Five shafts and pins in a bandsaw head need something on their ends to keep parts from coming off. One piece should serve them all, held by an M10 screw in the end of each.

- Two places hold a wheel on a 35 mm shaft. The shaft ends 0.5 mm inside the wheel's hub, which is 70 mm across. A keyway in the hub reaches 20.8 mm from the centre, and the key must not work its way out.
- Three places hold a 25 mm pin in a plate. Pin and plate end flush, and the hole is 25 mm.
- It takes end thrust only, no torque.
- Sawdust lies about, and the air can be damp.
- 50 a year.

The keyway sets the diameter. It reaches 20.8 mm from the centre, so a washer of 44 mm covers it and shuts the key in. The same 44 mm overlaps the plate round a 25 mm pin by 9.5 mm, which lets one size do both jobs.

An 11 mm hole gives the M10 screw its normal clearance. On the wheels the shaft stops 0.5 mm short, so the washer presses on the hub and not on the shaft. A standard M10 washer is too small to reach the hub, hence a piece of our own, 10 mm thick for stiffness between screw head and hub.

The wheels set that thickness. There the washer spans from the screw head, which presses at a mean radius of 6.75 mm, to the edge of the hub's bore at 17.5 mm. Even a class 8.8 screw pulls with about 28 kN, which bends the washer across its middle with 28,000 × 10.75 / π = 96,000 N mm. A section of 33 × 5 mm gives way at 235 × 33 × 5² / 4 = 48,000 N mm, so a 5 mm washer would dish until it met the shaft. Our screws are of class 12.9 and pull with about 50 kN when fully tightened, which makes 171,000 N mm. At 10 mm the section gives way only at 235 × 33 × 10² / 4 = 194,000 N mm. Its faces yield a little at the first tightening, but it holds. The two wheel screws are therefore tightened fully, and secured with medium threadlocker. The pins end flush and back the washer under the screw head, so 5 mm would do there, but one size serves all five.

The M10 x 25 screws still reach 14.5 mm into the shafts and 15 mm into the pins, and on the wheels their heads clear the guard door by 21 mm. The extra 5 mm weighs 56 g a washer, or 0.28 kg on the head. It sits 1.2 m out from the robot's last axis and adds 0.4 kg m² to the head's 104, of 105 rated.

It is a flat ring of mild steel, laser-cut with no further machining. Zinc plating keeps it from rusting in damp air.

The model, in CadQuery:

```python
"""End washer."""

import cadquery as cq

CLEARANCE = {3: 3.4, 4: 4.5, 5: 5.5, 6: 6.6, 8: 9, 10: 11, 12: 13.5, 16: 17.5, 20: 22, 24: 26}
WASHER = (44, 10)  # thick enough to bridge the wheels' 0.5 gap under a fully tightened screw

washer = (
    cq.Workplane("XY")
    .circle(WASHER[0] / 2)
    .circle(CLEARANCE[10] / 2)
    .extrude(WASHER[1])
)

result = washer
```
